Shaft for a two-piston pump drive, 255 rpm, 150 a year. Positions run along its axis from the middle of the cam, positive toward the pulley.

- Cam: -20.9 to 20.9, bore 9.99 mm, pressed on, with a 3 x 3 x 20 key standing 1.2 mm out of the shaft.
- Two 6000 ball bearings, bore 10 mm, from ±21 to ±29, tight on the shaft.
- Belt pulley: from 33 to 53.2, bore 10.02 mm, held by an M5 set screw.
- Index disc: from -37.95 to -47.45, bore 10.05 mm, held by an M4 set screw.

The shaft is pushed in from the pulley's end through bearing seats and cam. Each lobe, at ±10.5, pushes with up to 345 N. Torque is 0.25 N m in normal running and 3 N m if the pump jams. Our grinder does plain rounds. The drive is oiled and dry of solvent.

Everything on this shaft has a nominal 10 mm bore, so I keep one diameter from end to end. It can then be ground straight through, and it slides in from one side.

The size is 10.005 mm: tight in the bearings and the cam, free in pulley and disc. C45 is strong enough. Each lobe's 345 N acts 14.5 mm from its bearing's middle, and 5,000 N mm gives 51 MPa on a full 10 mm round and about 65 MPa through the keyway.

The keyway is 1.8 mm deep and 20 mm long, centred under the cam. At 3 N m the key carries 600 N on about 20 mm², or 30 MPa.

Flats 0.5 mm deep run in from both ends, 9.5 mm long for the disc and 20 mm for the pulley. The set screws bear on them, and any burr they raise stays below the ground diameter. The shaft is 100.5 mm long with chamfered ends.

CAD program (build123d, mm):

```python
"""Camshaft."""

from functools import cache
from build123d import *

PLATE = 3
BARRIER_SLOT = 6.7
BLOCK_W = 58
SHAFT_D, SHAFT_X, KEY = 10, (-47.5, 53), (3, 20)
SHAFT_PRESS = 0.005
PULLEY_X = BLOCK_W / 2 + PLATE + 1
INDEX_T = 1.5


def block(xs, ys, zs, mode=Mode.ADD):
    with Locations((sum(xs) / 2, sum(ys) / 2, sum(zs) / 2)):
        Box(abs(xs[1] - xs[0]), abs(ys[1] - ys[0]), abs(zs[1] - zs[0]), mode=mode)


def span(size, middle=0):
    return middle - size / 2, middle + size / 2


def turned(*profile, mode=Mode.ADD):
    """Revolves a closed profile of (diameter, z) about z."""
    with BuildSketch(Plane.XZ) as section:
        Polygon(*[(d / 2, z) for d, z in profile], align=None)
    revolve(section.sketch, Axis.Z, mode=mode)


INDEX_X = -BLOCK_W / 2 - PLATE - BARRIER_SLOT + INDEX_T / 2


@cache
def make_camshaft():
    (left, right), d = SHAFT_X, SHAFT_D + SHAFT_PRESS
    with BuildPart() as shaft:
        turned((0, left), (d - 1, left), (d, left + 0.5), (d, right - 0.5), (d - 1, right), (0, right))
        with BuildSketch(Plane.YZ.offset(SHAFT_D / 2 - 1.8)):
            SlotOverall(KEY[1], KEY[0], rotation=90)
        extrude(amount=SHAFT_D, mode=Mode.SUBTRACT)
        for ends in ((left, INDEX_X), (PULLEY_X, right)):  # flats for the set screws
            block((SHAFT_D / 2 - 0.5, SHAFT_D), span(d), ends, Mode.SUBTRACT)
    return shaft.part


result = make_camshaft()
```
